Needed: the housing round a servo motor's resolver, between rear shield and cover, 10,000 a year, IP65. Datum: the shield's rear face; z rearward, y up.

- Shield spigot: 103.95 mm across, 6 mm high, with an O-ring of 1.5 mm cord.
- Body section to match: 126 mm across, 80 mm flats; M8 heads pass outside on a 130 mm circle at 45 degrees.
- Four M6 tie screws at (-33, 56) and each quarter turn, heads seated at z 26. They clamp the whole motor.
- Cover: seats at z 34.7, with a 1.5 mm gasket to be squeezed by a fifth. M5 screws at (-56, 33), (-33, -56), (56, -33) and (32.5, 52.6).
- 8 mm dowel bushes, 8 mm long, round two opposite tie screws (tight in the shield) and round the first and third cover screws.
- Signal connector on top: port 17 mm at x 19, z 18.5; four M3 at 23.5 mm pitch.
- Resolver inside: 55 mm across, with plugs beside it.

The spigot centres this piece and it carries no bearing, so a die casting in A380 needs turning only at its ends.

Its front is bored 104 mm for the spigot. The tie screws' heads lie in open notches at the corners of the flats, 6.5 mm from axis to wall. The cover screws take the other corners, each in a cored post.

The gasket's squeeze comes from four raised pads at the cover screws. They stand 1.2 mm above the sealing face, so a 1.5 mm gasket loses a fifth however hard the screws are pulled.

Two drilled castings never match exactly. The front seats for the shield's bushes are therefore 8.3 mm, with play, while the rear pair is 8.0 mm and grips its own bushes.

On top, a cast pad is milled level for the connector. Inside draft is 1.8 degrees and outside 0.9.

The part in build123d (millimetres):

```python
"""Resolver housing.

z runs rearward from the motor's flange face, so the brief's datum, the shield's rear face, lies at z = 140.
"""

import math
from functools import cache
from build123d import *

SIDE = 126
HALF = SIDE / 2
FLAT = 80
EDGE_R, ROOT_R = 3, 6.8
CHANNEL = 38.8  # the flanks lean in to this corner, so that an M8 head passes along the body with 0.3 to spare
HOUSING_Z = 140
HOUSING_END = 173.5
SEAM = 0.7  # chamfer on each side of a joint
STOCK = 0.5  # left on the castings for machining
LEAD = 0.5  # lead-in chamfer of seats and spigots
QUARTERS = (0, 90, 180, 270)
FLANGE_D = 158
WALL = 4
ROOM_R = 54.2
BAY_X = 35.2
BAY_Y = HALF - WALL
ROOM_CORNER_R = 2.5
CAST_R = 1.5
HOUSING_DRAFT = (0.9, 1.8)
PIN_DRAFT = 1.7
TIE = (-33, 56)
TIE_SEAT_Z = 166
NOTCH = 6.5  # from the screw's axis to the walls of its notch
LUG_NOTCH = 5.7
SUNK_SCREW, SUNK_D = (32.5, 52.6), 9.8  # the fourth cover screw, clear of the signal connector
M6_CLEAR = 6.6
TAP_DRILL = {3: 2.5, 4: 3.3, 5: 4.2, 6: 5}
DOWEL_D = 8
DOWEL_IN = 4
DOWEL_DEPTH = DOWEL_IN + 0.3
DOWEL_CLEAR = DOWEL_D + 0.3  # a bush is tight in one casting, and the next slips over it
JOINT_D = 104
JOINT_H = 6
HOUSING_FLOOR_Z = HOUSING_Z + JOINT_H + 0.5
GASKET_GAP = 1.2
COVER_Z = HOUSING_END + GASKET_GAP
LUG_PAD, SUNK_PAD = 4.8, 4.2  # from a cover screw's axis to the inner edges of its pad
SIGNAL = (19, 158.5, 10)
PAD_Y, PAD_W = HALF + 0.2, 32  # a level seat on the drafted flat
BASE_PITCH = 23.5
BASE_TAP = 5.8
BASE_DRILL = 6.6
PORT_D, PORT_DEPTH, PAD_RIB_W, PAD_RIB_Y = 17, 9, 6, 54.3


def turned_by(point, angle):
    """A point of the cross section, turned about the shaft."""
    return tuple(Vector(*point).rotate(Axis.Z, angle))[:2]


def slope(length, angle):
    return length * math.tan(math.radians(angle))


TIES = [turned_by(TIE, a) for a in QUARTERS]
LUG_ANGLES = QUARTERS[1:]
LUGS = [turned_by((-TIE[0], TIE[1]), a) for a in LUG_ANGLES]
COVER_SCREWS = [*LUGS, SUNK_SCREW]


def outline(corners, plane=Plane.XY):
    """A closed outline through (u, v) or (u, v, corner radius)."""
    with BuildSketch(plane) as sketch:
        with BuildLine():
            Polyline(*[c[:2] for c in corners], close=True)
        make_face()
        for u, v, r in [c for c in corners if len(c) == 3]:
            fillet(sketch.vertices().sort_by_distance((u, v, 0))[0], r)
    return sketch.sketch


def section(corners):
    """Half the section of a round body, through (diameter, z) or (diameter, z, corner radius)."""
    return outline([(d / 2, *rest) for d, *rest in corners], Plane.XZ)


def bore(steps):
    """The room inside a list of (diameter, z), to be revolved."""
    return section([(0, steps[0][1]), *steps, (0, steps[-1][1])])


def at_z(sketch, z):
    return Pos(0, 0, z) * sketch


def corners_of(sketch, convex):
    """The outside or the inside corners of a sketch."""
    face, found = sketch.faces()[0], []
    ends = [(e @ t, e % t * way) for e in face.edges() for t, way in ((0, 1), (1, -1))]
    for v in sketch.vertices():
        between = sum((way for end, way in ends if (end - v.center()).length < 1e-4), Vector())
        if between.length > 0.05 and face.is_inside(v.center() + between.normalized() * 0.05) == convex:
            found.append(v)
    return found


def drilled(d, depth, at, way, tap=None):
    """A blind hole with its drill point; tap: (thread, depth)."""
    steps = [(tap[0], 0), tap, (d, tap[1])] if tap else [(d, 0)]
    with BuildPart() as hole:
        revolve(section([(0, 0), *steps, (d, depth), (0, depth + slope(d / 2, 31))]), Axis.Z)
    return Plane(at, z_dir=way) * hole.part


def cored(d, z0, z1, draft=PIN_DRAFT):
    """The section of a core pin that is d across at z0 and tapers toward z1."""
    return bore([(d, z0), (d - 2 * slope(abs(z1 - z0), draft), z1)])


def pins(sketch, places):
    with BuildPart() as pin:
        revolve(sketch, Axis.Z)
    return [Pos(*p) * pin.part for p in places]


@cache
def cross(inset=0, corner=CHANNEL):
    """The section of the body."""
    quarter = [(corner, corner, ROOT_R), (FLAT / 2, HALF, EDGE_R), (-FLAT / 2, HALF, EDGE_R)]
    with BuildSketch() as sketch:
        add(outline([(*turned_by((x, y), angle), r) for angle in QUARTERS for x, y, r in quarter]))
        if inset:
            offset(amount=-inset)
    return sketch.sketch


def shell_blank(parting, z0, z1, draft):
    """A drafted length of the body, widest at the parting, with a seam chamfer and stock at z1, and at z0 if that lies off the parting."""
    way = math.copysign(1, z1 - z0)
    with BuildPart() as blank:
        extrude(at_z(cross(), parting), abs(z1 - parting) + STOCK, dir=(0, 0, way), taper=draft)
        chamfer(blank.faces().sort_by(Axis.Z)[-1 if way > 0 else 0].edges(), SEAM + STOCK)
        if parting != z0:
            extrude(at_z(cross(), parting), SEAM + STOCK, dir=(0, 0, -way), taper=45)
    return blank.part


def room(bays, corner_r, side=BAY_X):
    """The mouth of a casting: a bay under each flat, given as the top one is, from right to left."""
    root = corner_r * math.sqrt(2) - side
    quarters = [[(side, root, ROOM_CORNER_R), *bay, (-side, root, ROOM_CORNER_R)] for bay in bays]
    return outline([(*turned_by((x, y), angle), r) for angle, corners in zip(QUARTERS, quarters) for x, y, r in corners])


def boss(place, reach, bay_x=BAY_X):
    """The corners of a bay that pass round a screw."""
    side, x, y = math.copysign(1, place[0]), abs(place[0]) - reach, place[1] - reach
    corners = [(side * bay_x, y, ROOM_CORNER_R), (side * x, y, reach - 2), (side * x, BAY_Y, ROOM_CORNER_R)]
    return corners[:: int(side)]


def pad_rib(connector, side):
    """The corners of a rib that takes two of a connector's screws."""
    right, left = (connector[0] + side * BASE_PITCH / 2 + k * PAD_RIB_W / 2 for k in (1, -1))
    return [(right, BAY_Y, ROOM_CORNER_R), (right, PAD_RIB_Y, CAST_R), (left, PAD_RIB_Y, CAST_R), (left, BAY_Y, ROOM_CORNER_R)]


def room_core(mouth, z0, z1, angle, r=1):
    """The core that forms a room from its mouth at z0 to its floor at z1."""
    way = math.copysign(1, z1 - z0)
    with BuildPart() as core:
        extrude(at_z(mouth, z0), abs(z1 - z0), dir=(0, 0, way))
        draft(core.faces().filter_by(Axis.Z, reverse=True), Plane((0, 0, z0), z_dir=(0, 0, way)), angle)
        fillet(core.faces().sort_by(Axis.Z)[-1 if way > 0 else 0].edges(), r)
    return core.part


def base_holes(connector):
    x, z, _ = connector
    return [(x + i * BASE_PITCH / 2, z + k * BASE_PITCH / 2) for i in (-1, 1) for k in (-1, 1)]


def cast_pad(connector, parting, end, draft):
    """The pad under a connector; it runs out at the parting."""
    top = PAD_Y + STOCK / 2 + slope(abs(end - parting), draft)
    with BuildPart() as pad:
        with BuildSketch(Plane.XY.offset(parting)) as sketch:
            with Locations((connector[0], top)):
                Rectangle(PAD_W, WALL - 0.5, align=(Align.CENTER, Align.MAX))
        extrude(sketch.sketch, abs(end - parting), dir=(0, 0, math.copysign(1, end - parting)), taper=draft)
    return pad.part


def connector_seat(connector):
    """What is milled and drilled for a connector: its seat, the port for the leads and four M3 holes."""
    x, z, _ = connector
    with BuildPart() as seat:
        with Locations((x, PAD_Y + WALL / 2, z)):
            Box(2 * PAD_W, WALL, 2 * PAD_W)
    port = Plane((x, PAD_Y, z), z_dir=(0, -1, 0)) * pins(bore([(PORT_D + 2 * LEAD, 0), (PORT_D, LEAD)]), [(0, 0)])[0]
    return [seat.part, port, drilled(PORT_D, PORT_DEPTH, (x, PAD_Y, z), (0, -1, 0)),
        *[drilled(TAP_DRILL[3], BASE_DRILL, (u, PAD_Y, v), (0, -1, 0), (3, BASE_TAP)) for u, v in base_holes(connector)]]


def dowel_holes(z, way, places, depth=DOWEL_DEPTH, d=DOWEL_D):
    return pins(bore([(d + 0.6, z), (d, z + way * 0.3), (d, z + way * depth)]), places)


def corner_of_flat(place, half, grow=0):
    """All that lies outward of two edges which pass a screw's axis at half."""
    with BuildSketch() as sketch:
        with Locations(tuple(c + math.copysign(2 * half, c) for c in place)):
            RectangleRounded(6 * half + 2 * grow, 6 * half + 2 * grow, half - 0.5)
    return sketch.sketch


def corner_notch(place, half, z0, z1, draft):
    """The open corner in which a screw's head lies, from its seat at z0."""
    with BuildPart() as notch:
        extrude(at_z(corner_of_flat(place, half, slope(z1 - z0, draft)), z1), z1 - z0, dir=(0, 0, -1), taper=draft)
    return notch.part


OUTSIDE_D = FLANGE_D + 4
REAR_PIN_D = DOWEL_D - STOCK
HOUSING_PARTING = HOUSING_END - SEAM
JOINT_BORE = [(JOINT_D + 1, HOUSING_Z), (JOINT_D, HOUSING_Z + 1), (JOINT_D, HOUSING_FLOOR_Z + 0.5)]
HOUSING_SHUT_Z = HOUSING_FLOOR_Z - 1
HOUSING_PIN_Z = 158  # where the core pins of the screw holes meet
NOTCH_DRAFT, SUNK_PIN_D = 3, 6.2
HOUSING_DOWEL_DEPTH = DOWEL_DEPTH + GASKET_GAP


@cache
def rear_mouth():
    """The opening that housing, gasket and cover share."""
    tie, lug = boss(TIE, NOTCH + 2.8), boss((-TIE[0], TIE[1]), LUG_NOTCH + 1.8)
    return room([boss(SUNK_SCREW, SUNK_D / 2 + 2) + pad_rib(SIGNAL, -1) + tie] + [lug + tie] * 3, ROOM_R)


def tie_notches():
    return [corner_notch(p, NOTCH, TIE_SEAT_Z, HOUSING_END, NOTCH_DRAFT) for p in TIES]


def cover_pads(grow=0):
    return [*[corner_of_flat(p, LUG_PAD, grow) for p in LUGS], corner_of_flat(SUNK_SCREW, SUNK_PAD, grow)]


@cache
def resolver_housing_casting():
    outer, inner = HOUSING_DRAFT
    front, end, pilot = HOUSING_Z - STOCK, COVER_Z + STOCK, JOINT_D - 2 * STOCK
    with BuildPart() as housing:
        add(shell_blank(HOUSING_PARTING, HOUSING_PARTING, HOUSING_Z, outer))
        extrude(at_z(cross(), HOUSING_PARTING), SEAM, dir=(0, 0, 1), taper=45)
        add(cast_pad(SIGNAL, HOUSING_PARTING, SIGNAL[1] - PAD_W / 2, outer))
        add(room_core(rear_mouth(), HOUSING_END, HOUSING_FLOOR_Z, inner, 0.8), mode=Mode.SUBTRACT)
        revolve(bore([(pilot, front), (pilot - 0.5, HOUSING_SHUT_Z), (pilot - 0.3, HOUSING_FLOOR_Z)]), Axis.Z, mode=Mode.SUBTRACT)
        add(tie_notches(), mode=Mode.SUBTRACT)
        # the pads on which the cover seats
        for corner in cover_pads():
            with BuildSketch() as seat:
                add(corner)
                add(cross(inset=SEAM + 0.2), mode=Mode.INTERSECT)
                fillet(corners_of(seat, True), 0.8)
            with BuildPart() as pad:
                extrude(at_z(seat.sketch, HOUSING_END), end - HOUSING_END, dir=(0, 0, 1))
                draft(pad.faces().filter_by(Axis.Z, reverse=True), Plane.XY.offset(HOUSING_END), NOTCH_DRAFT)
        # the corner posts are cored from both ends
        add(pins(cored(REAR_PIN_D, front, HOUSING_PIN_Z), TIES + LUGS), mode=Mode.SUBTRACT)
        add(pins(cored(SUNK_PIN_D, front, HOUSING_PIN_Z), [SUNK_SCREW]), mode=Mode.SUBTRACT)
        add(pins(cored(M6_CLEAR - 0.4, TIE_SEAT_Z, HOUSING_PIN_Z), TIES), mode=Mode.SUBTRACT)
        add(pins(cored(TAP_DRILL[5] - 0.2, end, HOUSING_PIN_Z), COVER_SCREWS), mode=Mode.SUBTRACT)
    return housing.part


with BuildPart() as housing:
    add(resolver_housing_casting())
    revolve(bore([(OUTSIDE_D, HOUSING_Z - 1), (OUTSIDE_D, HOUSING_Z), *JOINT_BORE]), Axis.Z, mode=Mode.SUBTRACT)
    revolve(bore([(OUTSIDE_D, COVER_Z), (OUTSIDE_D, COVER_Z + 1)]), Axis.Z, mode=Mode.SUBTRACT)
    add(connector_seat(SIGNAL), mode=Mode.SUBTRACT)
    add(pins(bore([(M6_CLEAR, HOUSING_Z), (M6_CLEAR, TIE_SEAT_Z)]), TIES), mode=Mode.SUBTRACT)
    add(pins(bore([(5, HOUSING_PIN_Z), (5, COVER_Z)]), COVER_SCREWS), mode=Mode.SUBTRACT)  # M5
    add(dowel_holes(HOUSING_Z, 1, TIES[::2], d=DOWEL_CLEAR) + dowel_holes(COVER_Z, -1, LUGS[::2], HOUSING_DOWEL_DEPTH), mode=Mode.SUBTRACT)

result = housing.part
```
